A soft foam dust filter folds up when it is pushed into its slot. Please design the stiffener that is glued to its outer face.

From the fan's centre as datum, the foam's body reaches from 40 right to 42 left and is 62 high. A tongue, 20 high, carries on to 62 left, and the user pushes and pulls there with about 1 N. The foam slides in a channel that leaves 1.2 mm of depth for your part. The channel's outer corners have a 1 mm radius, also at its closed end, 40.1 right. At the datum, nibs stand in from above and below, 60 apart, with the same radius where they meet the channel's outer side; they should touch only foam.

The fan draws air through the body by way of nine level slots on either side of it, each 60 long and 4 high, at a pitch of 6.5 and centred on the datum, so block as little as you can. It sits before mains equipment and must be flame-retardant. One per filter, 1,000 a year.

Pushing on the tongue loads the filter like a thin strut, so it needs a sheet that resists bending out of its plane. Flame-retardant polycarbonate, 1 mm thick, fits the 1.2 mm of depth and is die cut in one stroke.

The outline follows the foam but is smaller where it would rub. It is 58 high, which passes each nib with 1 mm to spare (about 0.5 mm at its radius) and leaves the foam alone to be gripped. It also stops 1 mm short of the foam's inner end, clear of the channel's corner radius. The tongue runs to the foam's full length, so the user's finger pushes on plastic.

Two windows, 34 x 50, leave about 77% of the slots' area open; the long edges cover 3 mm of the top and bottom slots. Round them remain edges of 4 to 5 mm, with a 4 mm bar between that keeps the long sides from bowing towards each other. Against buckling out of the sheet's plane the bar doesn't help, but the sides' thickness is enough: two strips of 4 x 1 have I = 0.67 mm⁴, and with E = 2,300 MPa and hinged ends 101 mm apart they carry π² x 2,300 x 0.67 / 101² = 1.5 N, against 1 N. Inside the channel they have only 0.2 mm of room to bow. Window corners are rounded 3.

The part in build123d (millimetres):

```python
"""Filter frame. Stiffens the foam, so that it can be pushed home; it is smaller, and clears the channel's nibs and radii.

The origin lies 11 left of the fan's centre, on the face that is glued to the foam; x points right and y up."""

from build123d import *

COVE = 1  # radius in the channel's corners; the frame stops short of the foam's inner end by as much
FILTER_L = 102
FILTER_W = 62
TONGUE_L = 20
TONGUE_W = 20
FRAME_T = 1


def filter_outline(width, short=0):
    """With a tongue to pull it by."""
    with BuildSketch() as s:
        with Locations((FILTER_L / 2 - short, 0)):
            Rectangle(FILTER_L - short, TONGUE_W, align=(Align.MAX, Align.CENTER))
            Rectangle(FILTER_L - short - TONGUE_L, width, align=(Align.MAX, Align.CENTER))
        fillet(s.vertices(), 3)
    return s.sketch


with BuildPart() as p:
    with BuildSketch():
        add(filter_outline(FILTER_W - 4, COVE))
        with Locations((TONGUE_L / 2, 0)), GridLocations(38, 0, 2, 1):
            RectangleRounded(34, FILTER_W - 12, 3, mode=Mode.SUBTRACT)
    extrude(amount=FRAME_T)

result = p.part
```
